At the front of a sweeper's roller tunnel, a 4 mm rubber curtain hangs on each side of a central flap that swings, and each curtain needs its top edge held flat against a steel plate. The curtain spans from 202 to 420 mm from the machine's middle and its top is 144 mm above the road; the plate's foot is at 105 mm, and its two M5 threads are at 242 and 380 mm from the middle, 125 mm up. The swinging flap ends at 200 mm and the side wall begins at 422 mm. Spray and grit reach the part all the time; the yearly need is 300, left and right together.

Two screws alone would let the rubber pucker and tear between them, since they are 138 mm apart. A stiff strip spreads their grip over the curtain's whole width.

It is 218 × 38 mm, laser cut from 2 mm S235 and powder coated against the spray. It covers the curtain from its top edge to 1 mm above the plate's foot, so the rubber is held over the full height of the steel behind it and is free to bend below.

The two 5.5 mm holes are 40 mm from either end and at mid-height. The strip is therefore symmetrical, and one part serves both sides. Its ends stop 2 mm short of the swinging flap and of the wall.

The part in CadQuery (millimetres):

```python
"""Corner strip."""

import cadquery as cq

WALL_Y = 422
STRIP_Z = (106, 144)
STRIP_T = 2
CORNER_FLAP_Y = (242, 380)
LITTER_HALF = 200
CLEAR = {3: 3.4, 4: 4.5, 5: 5.5, 6: 6.6, 8: 9, 10: 11, 12: 13.5}

ys = (LITTER_HALF + 2, WALL_Y - 2)
zs = STRIP_Z
t = STRIP_T
screws = CORNER_FLAP_Y
height = sum(STRIP_Z) / 2
hole = CLEAR[5]

flap = (
    cq.Workplane("YZ")
    .center(sum(ys) / 2, height)
    .rect(ys[1] - ys[0], zs[1] - zs[0])
    .extrude(t)
    .edges("|X")
    .fillet(2)
)
holes = (
    cq.Workplane("YZ")
    .pushPoints([(y, height) for y in screws])
    .circle(hole / 2)
    .extrude(t)
)

result = flap.cut(holes)
```
